Datum: middle of the front sealing face; x right, y back, z up; mm.
- Main shell of a box-shaped vacuum desiccator of 10 litres or more. Samples must stay visible but safe from ultraviolet and blue light.
- Full vacuum for days, twice that load once; 5 to 40 °C, water vapour. The door presses on the front face with 5 kN.
- Door: tongue 207.6 x 237.6 at its root, arched top and bottom at about R345; flat sealing band 10 wide round the opening.
- Hinge pins: 5 diameter, at x -135, y -10, z ±70, in 49.6 between the door's ears; door stops at 100°.
- Latch pins: 4 diameter, at x 128.5, y 9.5, held at z ±15 to ±19.
- Two polycarbonate side panels, 185 x 210, joined gas-tight at x ±107.2, y 116.5, leaning 0.6°.
- Feet: 7 mm studs gripping 4 mm, at x ±115, y 11 and 219. A stacked unit's feet, 15 across, stand above them.
- Shelves 202 x 204 enter from the front.
- 3,000 a year.

A flat roof about 208 mm square and 4.5 thick would bend at some 60 MPa under full vacuum, and polycarbonate should hold no more than about 14 for good. So roof and floor are arches of 345 radius: 0.1 x 347 / 4.5 = 7.7 MPa, in compression, if the edges hold. Flanges, ladder ribs and edge beams hold them. Nine stays run up to 16 deep under the roof, down the back and beneath the floor against buckling.

It is moulded in amber PC. The core leaves through the 208 x 238 opening with 0.6° of draft, and slides form the frame's pockets. The sides stay open as bays of 188 x 213, which leaves 1.5 round each panel. Each ledge has a groove for weld flash.

The hinge knuckles are split into four leaves each, which avoids a thick lump, and their arms stop the door. Recesses 2 deep locate the feet of a stacked unit.

CAD program (build123d, mm):

```python
"""Body."""

from math import cos, radians, sin, sqrt, tan
from build123d import *

WIDTH, HEIGHT, DEPTH = 250, 262, 230
STACK_RIM = 4
WALL = 4.5  # thickest wall that moulds in PC
RIB, EDGE_R, POCKET_R = 2.6, 1.5, 1
FLANGE, DECK, WEB = 4, 4, 3.2  # as stout as will mould without lumps where they meet, to carry walls this thin
CORE_DRAFT = 0.6
OPEN_W, OPEN_H, ARCH_R, OPEN_R = 208, 238, 345, 6
BACK_Y = 210  # inside of the rear flange
MID_Y = 116.5
TOP_Z = HEIGHT / 2 + STACK_RIM
BAY_W, BAY_H = 188, 213  # the bay in each side, between ladder rib, rear flange and edge beams
RIB_PITCH, GRIP_W, BRACE_L = 21, 105, 21
BACK_BULGE = (186, 190, 0, DEPTH - BACK_Y - WALL)  # width, height, offset of the base, rise
BULGE_FLAT, BULGE_BLEND = (70, 78), 45
RUNG_Z = (48, 70, 92, 114)  # the last stands off the edge beam's web, so that they form no lump
LADDER_T, CORNER_WEB = 4, 1.5  # the ladder rib rings the mouth and carries its corners under vacuum; the web beside them is cored out
ROOF_W, ROOF_CELLS, CROSS_BEAM_W, CROSS_BEAM_DROP = 210, 10, 19, 1
CROSS_BEAM_RAIL = 4.2
FOOT_X = 115
FOOT_Y = 11
STUD_D = 7
RECESS_D, RECESS_DEPTH = 17, 2
STAY_COUNT, STAY_PITCH, STAY_T, STAY_DRAFT = 9, 16, 2.4, 0.5
STAY_TIP, STAY_FROM, STAY_RAMP, STAY_DEPTH, STAY_KNEE = 1, 10, 12, 16, (26, 14)
JOIST_COUNT, JOIST_PITCH, KEEL = 10, 17, 2.5  # cross ribs beneath the floor; that grid stands proud of the frame, and clears a stacked unit
LEDGE_X, PANEL_PLAY = 107.2, 1.5  # the play leaves room for the welder's stroke of 0.9
WELD_W, TRAP_W, WELD_STOP, TRAP_DEPTH = 6, 2.5, 1.5, 1  # from the edge inward: the panel's bead, then the ledge's flash trap and melt stop
RAIL_OUT = 12
HINGE_X, HINGE_Y, HINGE_Z, DOOR_SWING = -135, -10, 70, 100
KNUCKLE_R, KNUCKLE_H, KNUCKLE_LEAVES, LEAF_GAP, STOP_L = 5.5, 49.2, 4, 2.4, 9
HINGE_PIN_D = 5
KNUCKLE_PLAY = 0.1
LATCH_X = 128.5
LATCH_Y = 9.5
LUG_HOLE_D = 4.3
LUG_R = 3.8
LUG_Z = (15, 19)
LOW = (Align.CENTER, Align.CENTER, Align.MIN)
HIGH = (Align.CENTER, Align.CENTER, Align.MAX)
REARWARD = Plane((0, 0, 0), x_dir=(-1, 0, 0), z_dir=(0, 1, 0))
LEDGE = Location((LEDGE_X, MID_Y, 0), (0, 0, CORE_DRAFT))
PORTHOLE_W, PORTHOLE_H = (size - 2 * (PANEL_PLAY + WELD_W + TRAP_W + WELD_STOP) for size in (BAY_W, BAY_H))
KNUCKLE_HOLE_D = HINGE_PIN_D + KNUCKLE_PLAY
STAY_X = [STAY_PITCH * (k - (STAY_COUNT - 1) / 2) for k in range(STAY_COUNT)]
CORNERS = [(x, y) for x in (-FOOT_X, FOOT_X) for y in (FOOT_Y, DEPTH - FOOT_Y)]


def polar(radius, angle):
    return radius * cos(radians(angle)), radius * sin(radians(angle))


def opening(grow=0, inset=0):
    """The door opening: upright sides between two arches. An inset keeps the radii."""
    with BuildSketch() as outline:
        Rectangle(OPEN_W + 2 * (grow - inset), 2 * OPEN_H)
        for side in (1, -1):
            with Locations((0, side * (OPEN_H / 2 - inset - ARCH_R))):
                Circle(ARCH_R + grow, mode=Mode.INTERSECT)
        fillet(outline.vertices(), OPEN_R + grow)
    return outline.sketch


def bulge(plane, width, height, shift, rise):
    """A low, blended pyramid that stiffens a wall."""
    (x0, x1), (z0, z1) = span(BULGE_FLAT[0], width / 2), span(BULGE_FLAT[1], height / 2 + shift)
    with BuildPart() as pyramid:
        with Locations(plane), Locations((0, shift)):
            Wedge(width, rise, height, x0, z0, x1, z1, rotation=(90, 0, 0), align=(Align.CENTER, Align.MIN, Align.CENTER))
        fillet(pyramid.edges() - pyramid.faces().sort_by(SortBy.AREA)[-1].edges(), BULGE_BLEND)
    return pyramid.part


def chamber(grow=0):
    """The room inside the body, or with grow = WALL the outside of its shell."""
    with BuildPart() as room:
        with BuildSketch(REARWARD):
            add(opening(grow))
        extrude(amount=BACK_Y + grow, taper=CORE_DRAFT)
        add(bulge(REARWARD.offset(BACK_Y + grow), *BACK_BULGE))
    return room.part


def span(size, middle=0):
    return middle - size / 2, middle + size / 2


def between(limits, ribs, thick=RIB):
    """The gaps that ribs at these places leave between two limits."""
    faces = [limits[0], *(face for rib in ribs for face in span(thick, rib)), limits[1]]
    return list(zip(faces[::2], faces[1::2]))


def pockets(plane, cells, depth):
    """Drafted pockets sunk into a plane, one for each pair of spans."""
    sunk = []
    for (u0, u1), (v0, v1) in cells:
        with BuildPart() as pocket:
            with BuildSketch(plane), Locations(((u0 + u1) / 2, (v0 + v1) / 2)):
                RectangleRounded(u1 - u0, v1 - v0, POCKET_R)
            extrude(amount=-depth, taper=CORE_DRAFT)
        sunk.append(pocket.part)
    return sunk


def side_pockets(cells, floor):
    """Pockets in both sides, down to x = floor."""
    mouth = LATCH_X + 2 * LUG_R
    right = pockets(Plane.YZ.offset(mouth), cells, mouth - floor)
    return right + [pocket.mirror(Plane.YZ) for pocket in right]


def portholes():
    return side_pockets([(span(PORTHOLE_W, MID_Y), span(PORTHOLE_H))], LEDGE_X - RAIL_OUT)


def bays():
    ledge = Plane(LEDGE * Plane.YZ.location)
    with BuildPart() as bay:
        add(side_pockets([(span(BAY_W, MID_Y), span(BAY_H))], OPEN_W / 2)[0])
        split(bisect_by=ledge)
        # flash trap
        with BuildSketch(ledge):
            add(rim(WELD_W))
            add(rim(WELD_W + TRAP_W), mode=Mode.SUBTRACT)
        extrude(amount=-TRAP_DEPTH)
    return [bay.part, bay.part.mirror(Plane.YZ)]


def frame_pockets():
    """All that is hollowed out of the cube to leave flanges, ladder ribs, a cross beam, and edge beams with their grips."""
    bay, beam = span(BAY_W, MID_Y), BAY_H / 2 + WEB
    channel, low, high = (FLANGE, bay[0] - LADDER_T), (DECK - HEIGHT / 2, -beam), (beam, TOP_Z - DECK)
    ribs = [MID_Y + way * (GRIP_W / 2 + k * RIB_PITCH) for way, k in ((-1, 1), (-1, 0), (1, 0), (1, 1))]
    rungs = [*between((low[0], -LUG_Z[1]), [-z for z in RUNG_Z[::-1]]), span(2 * LUG_Z[0]), *between((LUG_Z[1], high[1]), RUNG_Z)]
    side = side_pockets([(channel, rungs[0]), (channel, rungs[-1])] + [(y, z) for y in between(bay, ribs) for z in (low, high)], ROOF_W / 2 + WEB)
    side += side_pockets([(channel, z) for z in rungs[1:-1]], ROOF_W / 2 + CORNER_WEB)
    fore, ladder, aft = between(bay, span(CROSS_BEAM_W, MID_Y), CROSS_BEAM_RAIL)
    across = between(span(ROOF_W), [RIB_PITCH * (k - ROOF_CELLS / 2) for k in range(1, ROOF_CELLS)])
    top, sunk = Plane.XY.offset(TOP_Z), TOP_Z - BAY_H / 2 + WALL
    roof = pockets(top, [(x, y) for x in across for y in (channel, ladder)] + [(span(ROOF_W), y) for y in (fore, aft)], sunk)
    joists = between(bay, [MID_Y + JOIST_PITCH * (k - (JOIST_COUNT - 1) / 2) for k in range(JOIST_COUNT)], STAY_T)
    floor = pockets(top, [(x, y) for x in between(span(ROOF_W), STAY_X, STAY_T) for y in joists] + [(x, channel) for x in across], sunk)
    back, inside = REARWARD.offset(DEPTH), (span(WIDTH - 2 * FLANGE), (low[0], high[1]))
    rear = pockets(back, [(x, inside[1]) for x in between(inside[0], STAY_X, STAY_T)], DEPTH - BACK_Y - WALL)
    return [*side, *roof, *(pocket.mirror(Plane.XY) for pocket in floor), *rear]


def stays():
    """The stays' inner part: under the roof, across the hollow of the back, and a knee to the floor. They thicken with the core's draft."""
    crown, (run, rise) = OPEN_H / 2, STAY_KNEE
    edge = crown - STAY_DEPTH - BACK_Y * tan(radians(CORE_DRAFT))
    with BuildPart() as blades:
        with BuildSketch(REARWARD.offset(DEPTH)), GridLocations(STAY_PITCH, 0, STAY_COUNT, 1):
            Rectangle(STAY_TIP + 2 * (DEPTH - STAY_FROM) * tan(radians(STAY_DRAFT)), HEIGHT)
        extrude(amount=STAY_FROM - DEPTH, taper=STAY_DRAFT)
        with BuildSketch(Plane.YZ):
            Polygon((0, -HEIGHT), (BACK_Y - run, -HEIGHT), (BACK_Y - run, -crown), (BACK_Y, run - crown), (BACK_Y, edge - rise), (BACK_Y - run, edge),
                    (STAY_FROM + STAY_RAMP, crown - STAY_DEPTH), (STAY_FROM, crown), (0, crown), align=None)
        extrude(amount=WIDTH, both=True, mode=Mode.SUBTRACT)
        add(chamber(WALL / 2), mode=Mode.INTERSECT)
    return blades.part


def rim(inset):
    """The outline of a side panel, drawn in by inset."""
    with BuildSketch() as outline:
        RectangleRounded(BAY_W - 2 * (PANEL_PLAY + inset), BAY_H - 2 * (PANEL_PLAY + inset), EDGE_R)
    return outline.sketch


knuckle_hole_d = KNUCKLE_HOLE_D

pitch = (KNUCKLE_H + LEAF_GAP) / KNUCKLE_LEAVES
leaves = [z + pitch * (k - (KNUCKLE_LEAVES - 1) / 2) for z in (-HINGE_Z, HINGE_Z) for k in range(KNUCKLE_LEAVES)]
with BuildPart() as body:
    with Locations((0, DEPTH / 2, STACK_RIM / 2)):
        Box(WIDTH, DEPTH, HEIGHT + STACK_RIM)
    fillet(body.edges(), EDGE_R)
    # hinge knuckles; the radial face of each arm stops the door
    with BuildSketch(*[Plane.XY.offset(z) for z in leaves]), Locations((HINGE_X, HINGE_Y)):
        root = EDGE_R - WIDTH / 2 - HINGE_X
        Circle(KNUCKLE_R)
        Polygon((0, 0), (KNUCKLE_R, 0), (KNUCKLE_R + 0.1, KNUCKLE_R), (root, -HINGE_Y), (root, FLANGE + 1 - HINGE_Y), polar(STOP_L, 180 - DOOR_SWING), align=None)
        Circle(knuckle_hole_d / 2, mode=Mode.SUBTRACT)
    extrude(amount=(pitch - LEAF_GAP) / 2, both=True)
    # latch lug, which the side pockets trim to two rungs
    with BuildSketch(), Locations((LATCH_X, LATCH_Y)):
        with Locations((-LUG_R, 0)):
            SlotCenterToCenter(2 * LUG_R, 2 * LUG_R)
        Circle(LUG_HOLE_D / 2, mode=Mode.SUBTRACT)
    extrude(amount=LUG_Z[1] + 1, both=True)
    # stacking recesses, holes for the feet, and the outer faces of cross beam and keel
    with Locations(*[(x, y, TOP_Z) for x, y in CORNERS]):
        Cone(RECESS_D / 2 - 0.3, RECESS_D / 2, RECESS_DEPTH, align=HIGH, mode=Mode.SUBTRACT)
    with Locations(*[(x, y, -HEIGHT / 2) for x, y in CORNERS]):
        Cylinder(STUD_D / 2, DECK + 1, align=LOW, mode=Mode.SUBTRACT)
    add(pockets(Plane.XY.offset(TOP_Z), [(span(ROOF_W), span(2 * CROSS_BEAM_W, MID_Y))], CROSS_BEAM_DROP), mode=Mode.SUBTRACT)
    add(pockets(Plane.XY.offset(-HEIGHT / 2), [(span(ROOF_W - 2 * WEB), span(BAY_W + 2 * WEB - 1, MID_Y))], KEEL))
    add(pockets(REARWARD.offset(DEPTH), [(span(STAY_COUNT * STAY_PITCH), (DECK - HEIGHT / 2, TOP_Z - DECK))], 1), mode=Mode.SUBTRACT)
    add(frame_pockets(), mode=Mode.SUBTRACT)
    # a brace across each corner of the rear rim
    with BuildSketch(REARWARD.offset(BACK_Y + WALL)), Locations((0, STACK_RIM / 2)):
        for x, z in ((1, 1), (1, -1), (-1, 1), (-1, -1)):
            with Locations((x * (WIDTH / 2 - FLANGE - BRACE_L / 2), z * ((HEIGHT + STACK_RIM) / 2 - DECK - BRACE_L / 2))):
                Rectangle(BRACE_L * sqrt(2) + RIB + 1, RIB, rotation=-45 * x * z)
    extrude(amount=DEPTH - BACK_Y - WALL - 1, taper=CORE_DRAFT)
    add(chamber(WALL))
    add([chamber(), *bays(), *portholes()], mode=Mode.SUBTRACT)
    add(stays())

result = body.part
```
